Two of these pins pass the turning force from a centrifuge's spindle to its rotor. The user lowers the rotor blind, at any angle, so each pin must slip past whatever it meets.

- Place: a downward-facing ring groove, 3.5 mm wide and 5 mm deep, on a 17.2 mm circle, in a hard steel adapter.
- Hole in the groove's roof: 2.5 mm across, 5.5 mm deep, blind.
- Counterparts: two flat-ended spindle pins on the same circle, 2.5 to 3.2 mm thick, that reach to 1.5 mm below the roof.
- Torque: 3 N m, which may fall on one pin: 349 N sideways.
- The pin must not drop out, and must not stand out of the groove.
- Washing, and steam at 121 °C.
- Quantity: 1,200 a year.

Bending settles the material. The side force can act where the full diameter begins, 3.85 mm below the roof: 349 × 3.85 / 1.53 mm³ = 876 MPa. Stainless 420, turned and then hardened, stands that and resists wear.

The pin is 10 mm long. Half of it hangs in the groove and ends level with the groove's mouth; the other half goes into the hole, with 0.5 mm left beyond it. That half is knurled to 2.54 mm for a press fit in the 2.5 mm hole, and has a 0.2 mm chamfer to start it.

The free end is a 45° point with a flat of only 0.2 mm, so it slides off the edge of a spindle pin. If it lands squarely on the flat end it still perches, and then the user must turn the rotor slightly.

The part in CadQuery (millimetres):

```python
"""Drive pin."""

import cadquery as cq

BREAK = 0.2
RACE_DEPTH = 5
PIN_D = 2.5
PIN_L = 10
PIN_PRESS = 0.04
PIN_LAND = 0.2

pin = (
    cq.Workplane("XY")
    .circle(PIN_D / 2)
    .extrude(RACE_DEPTH)
    .faces("<Z")
    .edges()
    .chamfer((PIN_D - PIN_LAND) / 2)  # the point slips past the spindle's pins
)
knurled = (
    cq.Workplane("XY", origin=(0, 0, RACE_DEPTH))
    .circle((PIN_D + PIN_PRESS) / 2)
    .extrude(PIN_L - RACE_DEPTH)
    .faces(">Z")
    .edges()
    .chamfer(BREAK)
)

result = pin.union(knurled)
```
